Each leg of a compass carries a steel point that pricks paper and scribes, and that users can reset or replace. Take the point as datum and measure along the needle.

The leg's foot begins at 5.8 mm. Inside it a round-bottomed groove, 1.1 mm wide, runs on to 22 mm. At 13 mm the needle passes through the eye of a clamp bolt, 1.2 mm in diameter and 2.1 mm long, which pinches it against the groove. Leave room to push the needle 2 mm further in.

It takes 10 N along its length and 2 N across the point. It should stay sharp and not rust in damp hands. The factory grinds round work in the ordinary way down to 0.6 mm; below that it needs extra passes. We want 100,000 a year.

Wire of 0.9 mm passes the eye and lies in the groove with 0.2 mm to spare. The needle is 20 mm long, which leaves the 2 mm of adjustment and puts 7 mm beyond the clamp. C45 steel, hardened to 52 HRC, keeps the point sharp. Grinding comes after hardening, then nickel plating, and last a day's bake at 200 °C, begun soon after plating: it drives out the hydrogen that could crack steel this hard under the clamp.

The taper is 5.5 mm long and ends just outside the foot, so the groove holds full-diameter wire. It narrows gently from 0.9 to 0.6 mm, then more steeply over the last 2.2 mm to a 0.04 mm tip. The steeper end keeps the length below 0.6 mm short, since that is where grinding costs extra.

A 0.2 mm chamfer on the rear end helps the user to find the eye.

The model, in FreeCAD:

```python
"""Needle."""

import FreeCAD as App
import Part
from FreeCAD import Vector

NEEDLE_D, TAPER_L = 0.9, 5.5
TIP_D, POINT_D, POINT_L = 0.04, 0.6, 2.2  # ground to the tip, which is nearly three times as steep as the taper
NEEDLE_L, NEEDLE_EDGE = 20, 0.2  # its chamfered end finds the bolt's eye

profile = Part.makePolygon([
    Vector(0, 0, 0),
    Vector(TIP_D / 2, 0, 0),
    Vector(POINT_D / 2, 0, POINT_L),
    Vector(NEEDLE_D / 2, 0, TAPER_L),
    Vector(NEEDLE_D / 2, 0, NEEDLE_L - NEEDLE_EDGE),
    Vector(NEEDLE_D / 2 - NEEDLE_EDGE, 0, NEEDLE_L),
    Vector(0, 0, NEEDLE_L),
    Vector(0, 0, 0),
])
needle = Part.Face(profile).revolve(Vector(0, 0, 0), Vector(0, 0, 1), 360)

result = needle
Part.show(result)
```
